Along each side of a conveyor a rail keeps a 30 kg tote on the belt; a crooked tote rubs along it with up to 90 N. It stands on a side member 20 mm wide and 462 mm long, whose inner face is the line the tote may touch. From 120 mm past its middle toward the drive drum, only its inner 10 mm remain, to make room for the belt drive. From that member's middle, M6 bolts come down through both at −85, 0 and +85, and nothing may stand up in the tote's way. On the outside, on the right side only, a pulley and toothed belt run from 1 to 19 mm off the centre line, 5 mm below the rail's underside, and fingers must be kept out. Sensor plates go on top at −144 and +144, and on the right side also 42 mm toward the drive drum, each with two M4 screws 46 mm apart, and their leads drop 15.5 mm outside the centre line. A cover's clips need M4 at ±195 on that same line, and the cover's wall stands 24 mm out. Yearly need: 400.

Nearly every feature runs the full length, so an extruded section does most of the work and sawing and drilling finish it. I use 6063, which extrudes well.

The body is 20 mm wide, flush with the member, and 25 mm high. A groove in its top, 11 mm wide and 8 deep, swallows the M6 heads, so neither tote nor sensor plate meets them. The sensors' M4 threads start on the groove's floor and go 12 mm deep.

At the foot a lip 4 mm thick reaches 22 mm from the centre line. It roofs the pulley and stops 2 mm short of the cover. The same lip takes the clips' threads and three 6 mm holes for the sensors' leads. Both flanks have a shallow groove, 6 x 3 mm. The hole pattern lets one part serve both sides, turned half round.

The model, in FreeCAD:

```python
"""Guide."""

import math
import FreeCAD as App
import Part
from FreeCAD import Vector

PITCH = {3: 0.5, 4: 0.7, 5: 0.8, 6: 1.0, 8: 1.25}
TAP_DRILL = {3: 2.5, 4: 3.3, 5: 4.2, 6: 5.0, 8: 6.8}
CLEAR = {3: 3.4, 4: 4.5, 5: 5.5, 6: 6.6, 8: 9.0}
DRILL_POINT = 140
SIDE = (20, 462, 50)
SIDE_BOLT_X, SIDE_BOLT_Y = 172, (-85, 0, 85)
GUIDE_H, GUIDE_TOP_GROOVE, GUIDE_SIDE_GROOVE = 25, (11, 8), (6, 3)
GUIDE_LIP, GUIDE_LIP_X, GUIDE_CABLE_HOLE = (194, 4), 187.5, 6  # edge and thickness of the lip that roofs the pulley, its row of holes, the diameter of those for the leads; edge and row are counted from the conveyor's middle, as is SIDE_BOLT_X, the rail's own x = 0
RAIL_CLIP_Y = 195
SENSOR_PLATE_SCREWS = 46
SENSORS = [(1, -144), (1, 144), (-1, -144), (-1, 144), (-1, 42)]  # side, y
GUIDE_SENSORS = sorted({k * y for k, y in SENSORS})  # the right guide is the left one turned half round
GUIDE_TAPS, GUIDE_TAP_DEPTH = [y + k * SENSOR_PLATE_SCREWS / 2 for y in GUIDE_SENSORS for k in (1, -1)], 12


def drill_depth(d, thread):
    return thread + 3 * PITCH[d]


def point_length(d):
    return d / 2 / math.tan(math.radians(DRILL_POINT / 2))


def tapped(d, thread):
    """The cutter of a blind tapped hole, along -Z from the origin."""
    core, deep = TAP_DRILL[d], drill_depth(d, thread)
    point = point_length(core)
    return Part.makeCylinder(d / 2, thread, Vector(0, 0, -thread)).multiFuse([
        Part.makeCylinder(core / 2, deep - thread, Vector(0, 0, -deep)),
        Part.makeCone(0, core / 2, point, Vector(0, 0, -deep - point)),
    ])


def guide_bar():
    w, (top_w, top_deep), (side_w, side_deep) = SIDE[0], GUIDE_TOP_GROOVE, GUIDE_SIDE_GROOVE
    length = SIDE[1]
    y = -length / 2
    bar = Part.makeBox(w, length, GUIDE_H, Vector(-w / 2, y, 0))
    bar = bar.fuse(Part.makeBox(GUIDE_LIP[0] - SIDE_BOLT_X, length, GUIDE_LIP[1], Vector(0, y, 0)))
    grooves = [Part.makeBox(top_w, length, 2 * top_deep, Vector(-top_w / 2, y, GUIDE_H - top_deep))]
    for x in (w / 2, -w / 2):
        grooves.append(Part.makeBox(2 * side_deep, length, side_w, Vector(x - side_deep, y, 9 - side_w / 2)))
    bar = bar.cut(grooves).removeSplitter().Solids[0]
    return bar.makeFillet(0.5, [e for e in bar.Edges if e.BoundBox.YLength > length / 2])


def make_guide():
    """Aluminium extrusion along y, its underside on z = 0."""
    holes = [Part.makeCylinder(CLEAR[6] / 2, GUIDE_H, Vector(0, y, 0)) for y in SIDE_BOLT_Y]
    for y in GUIDE_TAPS:
        holes.append(tapped(4, GUIDE_TAP_DEPTH).translated(Vector(0, y, GUIDE_H - GUIDE_TOP_GROOVE[1])))
    for d, places in ((GUIDE_CABLE_HOLE, GUIDE_SENSORS), (4, (-RAIL_CLIP_Y, RAIL_CLIP_Y))):
        for y in places:
            holes.append(Part.makeCylinder(d / 2, GUIDE_LIP[1], Vector(GUIDE_LIP_X - SIDE_BOLT_X, y, 0)))
    return guide_bar().cut(holes).removeSplitter()


result = make_guide()
Part.show(result)
```
